When a window switch is at rest, one motor lead is grounded through a fixed contact. This part carries that contact out from the return pin. 100,000 a year.

1. It sits on a round post 4.5 mm across and is riveted by the pin's 1.8 mm tenon: the datum.
2. The contact rivet, with a 1.5 mm stem, hangs 6.44 mm from the datum.
3. A straight plastic fence stands 1.85 mm behind the datum, square to that line and 4 mm wide. It is there to stop the part turning.
4. A spring contact presses up on the rivet with about 1 N; the contact's height must not change noticeably.
5. It carries 10 A, and 25 A in a short stall.

A flat bar does the job. I pierce and blank it from 0.61 mm brass C260, 4 mm wide, with no bends that could alter the contact's height.

It overhangs the post, and the contact pushes up at its end. With 1 N about 4.9 mm from the rivet head's edge, the bending stress is about 4.9/(4 x 0.61²/6) = 20 MPa, so it hardly moves.

The heel is cut square across the full width, 1.8 behind the pin. It lies 0.05 from the fence, so a single rivet is enough to hold the direction. The other end is rounded about the contact.

Holes are 1.9 and 1.6, 0.1 over the tenon and stem. The smallest web, behind the pin, is 0.85 mm or 1.4 thicknesses.

The model, in CadQuery:

```python
"""Short rest tab."""

from math import dist
import cadquery as cq

PLAY = 0.1
TENON_D = 1.8
LANE_Y, RETURN_Y = 7.8, 2.4
CONTACT_X = 3.5
STEM_D = 1.5
STRAP_T = 0.61
STRAP_W = 4
REST_HEEL = 1.8
SHORT_TAB = dist((0, RETURN_Y), (CONTACT_X, LANE_Y))

strip = (
    cq.Workplane("XY", origin=(-REST_HEEL, 0, 0))
    .box(REST_HEEL + SHORT_TAB + STRAP_W / 2, STRAP_W, STRAP_T, centered=(False, True, False))
    .edges("|Z and <X").fillet(0.35)
    .edges("|Z and >X").fillet(1.8)
    .faces(">Z").workplane(origin=(0, 0, 0))
    .pushPoints([(0, 0)]).hole(TENON_D + PLAY)
    .pushPoints([(SHORT_TAB, 0)]).hole(STEM_D + PLAY)
)

result = strip
```
